In an eight-channel pipetting head, eight moulded barrels hang in a row at 9 mm pitch, and each barrel's flange must be kept pressed against a flat metal wall, although flange heights vary slightly. Measured down from that wall, each flange is 3.5 mm high and 8.6 mm across at its underside, and the floor of the surrounding channel lies at 4.7 mm; the 6.9 mm shanks leave through 7 mm holes in the floor, and the channel is 9.4 mm wide and open at both ends, with 75 mm free between the housing's walls. A tip being pushed off pulls its barrel away from the wall with up to 16 N, barrels come out for cleaning with water or 70% ethanol, the room is at 15 to 35 °C, and 1,500 rows are built a year.

Under each flange 4.7 - 3.5 = 1.2 mm is left, and whatever fills it must push back with more than 16 N. I choose a silicone strip 1.5 mm thick, squeezed by 0.3 mm or 20%. In a hard grade I estimate 30 N a barrel, which needs a test. A flange 0.1 mm too low still leaves 0.2 mm of squeeze, or about 20 N, so moulded flanges need no sorting. The sheet does need measuring: 1.5 mm silicone is commonly sold to ±0.2 mm, and at 1.3 mm even a true flange gets only 0.1 mm of squeeze, or about 10 N, and a tip being pushed off can pull it from the wall. So the sheet must be ordered at 1.5 to 1.7 mm, and its thickness checked before it is cut. Silicone also bears water and ethanol.

One strip serves the whole row, so there are no eight loose rings to lay in after cleaning. It is 73 mm long and 9.2 mm wide, which leaves 0.1 mm a side in the channel. Eight 7 mm holes let the shanks through and leave 2 mm of rubber between them and 1.1 mm at the sides.

A steel-rule die cuts it from sheet in one stroke. At 1,500 a year that saves a rubber mould.

CAD program (build123d, mm):

```python
"""Cushion. Z = 0 is its underside, on the channel's floor, and Z points to the wall."""

from build123d import *

PITCH = 9  # pitch 9, for 96-well plates
ROW = [(k - 3.5) * PITCH for k in range(8)]
CHANNELS = [(y, 0) for y in ROW]
SEAT_D = 7
BLOCK_W = 73
CUSHION_W = 9.2
CUSHION_T = 1.5
UP = (Align.CENTER, Align.CENTER, Align.MIN)


def holes(places, d, z0, z1):
    with Locations(*[(x, y, min(z0, z1)) for x, y in places]):
        Cylinder(d / 2, abs(z1 - z0), align=UP, mode=Mode.SUBTRACT)


with BuildPart() as cushion:
    Box(BLOCK_W, CUSHION_W, CUSHION_T, align=UP)
    holes(CHANNELS, SEAT_D, 0, CUSHION_T)

result = cushion.part
```
